- A drone shows a white light on each side of its nose. This part covers one lamp, spreads its light and keeps dust out.
- Datum: the front face of the lamp's circuit board, on the axis of the window. On the outboard side the board ends 4.5 mm from this axis, and the room in the nose 6 mm from it. Only at the window's height does a groove, open to the back, reach 6.6 mm.
- Window: eight-sided, 13.0 x 4.6 mm in the wall. On the axis, the nose's surface is 7.9 mm ahead of the board. The wall's inner face lies 2 mm behind that surface, and a frame around the window stands 0.7 mm in front of it.
- The surface slants 20° about the vertical. The left and right windows slant opposite ways.
- A small surface-mounted LED sits on the board behind the window.
- The part goes in from behind, before the board is screwed on. Inside, the nose is 9.4 mm high.
- Outdoor light, knocks in a bag. 40,000 a year, two to an aircraft.

The lens has to spread a point of light and take knocks, so it is moulded in opal polycarbonate. The grade must be UV-stabilised, since plain polycarbonate yellows in sunlight. It is a hollow cap that stands on the board and fills the window with 0.1 mm of play all round. Its front is 1.4 mm thick, slants with the nose and stands 0.1 mm proud of its surface, so the frame around it still takes the knocks.

A shoulder 8 mm wide and 7.2 mm high stops behind the wall, while the board holds the rear. The lens is therefore trapped without glue or clips. In the back of the shoulder a pocket of 6 x 4.6 mm clears the LED.

The board has to shut the whole hollow, which reaches 5.5 mm outboard of the axis. A board that ends at 4.5 mm leaves a gap of 1 mm, where dust from inside the nose can enter. The board's designer is therefore asked for 1.3 mm more at each end, which makes the board 54.6 mm long instead of 52 mm. It then ends 5.8 mm from the axis, overlaps the lens's end wall by 0.3 mm and stays 0.2 mm clear of the nose.

Top and bottom are alike, so the same lens turned half round its axis fits the opposite slant. One mould serves both sides.

CAD program (build123d, mm):

```python
"""Headlight lens. A hollow cap that goes in from behind and stands on the light board.

Drawn as on the aircraft's left: the window's axis is the y axis, the board's front face lies at y = -82.1, the light shines toward -y, and z is up.
"""

from math import radians, sin, tan
from build123d import *

PLAN = [(16, -92, 14), (30, -87, 6), (37, -68), (38.5, -34), (32.5, -8), (32.5, 66), (39, 82, 3), (39.5, 112, 12), (34, 123, 8), (22, 127, 14)]
NOSE_Y = -81
LAMP_X = 21.5
LAMP_W = 13
LAMP_H = 4.6
LAMP_ANGLE = 20
LIGHT_BOARD = (54.6, 8, 1)  # with the 1.3 mm asked for at each end, so that it shuts the hollow
CUT = Mode.SUBTRACT
HERE = Location()


def rect(u0, u1, v0, v1, r=0):
    return [(u0, v0, r), (u1, v0, r), (u1, v1, r), (u0, v1, r)]


def along(rows, x):
    """The value at x on the straight lines through rows of (x, value)."""
    a, b = next(((a, b) for a, b in zip(rows, rows[1:]) if x <= b[0]), rows[-2:])
    return a[1] + (b[1] - a[1]) * (x - a[0]) / (b[0] - a[0])


def corners(points):
    """Each corner with the ways to its two neighbours, and its radius."""
    flat = [Vector(p[0], p[1]) for p in points]
    return [(p, (flat[k - 1] - p).normalized(), (flat[(k + 1) % len(flat)] - p).normalized(), (*points[k], 0)[2]) for k, p in enumerate(flat)]


def inset(points, d):
    """The outline moved inward by d."""
    turn = 1 if sum(a[0] * b[1] - b[0] * a[1] for a, b in zip(points, [*points[1:], points[0]])) > 0 else -1
    out = []
    for p, back, on, r in corners(points):
        m, n = Vector(back.Y, -back.X) * turn, Vector(-on.Y, on.X) * turn
        q = p + (m + n) * (d / (1 + m.dot(n)))
        out.append((q.X, q.Y, r and max(r - d * (1 if on.cross(back).Z * turn > 0 else -1), 0.3)))
    return out


def space(u, v, w, axis):
    return Vector({"z": (u, v, w), "y": (u, w, v), "x": (w, u, v)}[axis])


def sketch(points, w, axis="z", at=HERE):
    """An outline of lines and corner arcs, square to an axis at w."""
    marks = []
    for p, back, on, r in corners(points):
        half = radians(back.get_angle(on)) / 2
        marks.append([space(q.X, q.Y, w, axis) for q in ([p + back * (r / tan(half)), p + (back + on).normalized() * (r / sin(half) - r), p + on * (r / tan(half))] if r else [p])])
    edges = []
    for mark, after in zip(marks, [*marks[1:], marks[0]]):
        edges += [Edge.make_three_point_arc(*mark)] if len(mark) == 3 else []
        edges.append(Edge.make_line(mark[-1], after[0]))
    return Face(Wire(edges)).moved(at)


def tiers(*levels, axis="z", at=HERE, mode=Mode.ADD):
    """Straight flanks through outlines, each given as (points, w)."""
    return loft([sketch(points, w, axis, at) for points, w in levels], ruled=True, mode=mode)


def pad(points, w0, w1, draft=0, axis="z", at=HERE, mode=Mode.ADD):
    """An outline extruded from w0 to w1; with draft it narrows on the way."""
    if draft:
        return tiers((points, w0), (inset(points, abs(w1 - w0) * tan(radians(draft))), w1), axis=axis, at=at, mode=mode)
    way = Plane(at).from_local_coords(space(0, 0, w1 - w0, axis)) - at.position
    return extrude(sketch(points, w0, axis, at), amount=abs(w1 - w0), dir=way.normalized(), mode=mode)


def lamp(w, h):
    """The eight-sided outline of a headlight."""
    return [(u * (w / 2 - c), v * (h / 2 - e)) for u, v, c, e in ((1, -1, 0.35 * h, 0), (1, -1, 0, 0.35 * h), (1, 1, 0, 0.35 * h), (1, 1, 0.35 * h, 0), (-1, 1, 0.35 * h, 0), (-1, 1, 0, 0.35 * h), (-1, -1, 0, 0.35 * h), (-1, -1, 0.35 * h, 0))]


def lamp_face(side):
    """Where the headlight's slanted face lies, seen from the lamp's middle at y = 0."""
    return Pos(0, along([PLAN[0][:2], PLAN[1][:2]], LAMP_X), 0) * Rot(0, 0, side * LAMP_ANGLE)


board = NOSE_Y - 0.1 - LIGHT_BOARD[2]
with BuildPart() as hollow:
    pad(lamp(LAMP_W - 2, LAMP_H - 1.8), board + 1, -95, 1, axis="y")
    pad(rect(-20, 20, -9, 9), 1.3, -15, axis="y", at=lamp_face(1), mode=CUT)
with BuildPart() as lens:
    pad(lamp(LAMP_W, LAMP_H), board, -95, 0.6, axis="y")
    pad(rect(-20, 20, -9, 9), -0.1, -15, axis="y", at=lamp_face(1), mode=CUT)
    add(pad(rect(-4, 4, -3.6, 3.6), board, -95, 1, axis="y", mode=Mode.PRIVATE) - pad(rect(-20, 20, -9, 9), 2.15, -15, axis="y", at=lamp_face(1), mode=Mode.PRIVATE))  # shoulder behind the nose's wall
    add(hollow.part, mode=CUT)
    pad(rect(-3, 3, -2.3, 2.3), board + 1, board - 2.5, 1, axis="y", mode=CUT)

result = lens.part
```
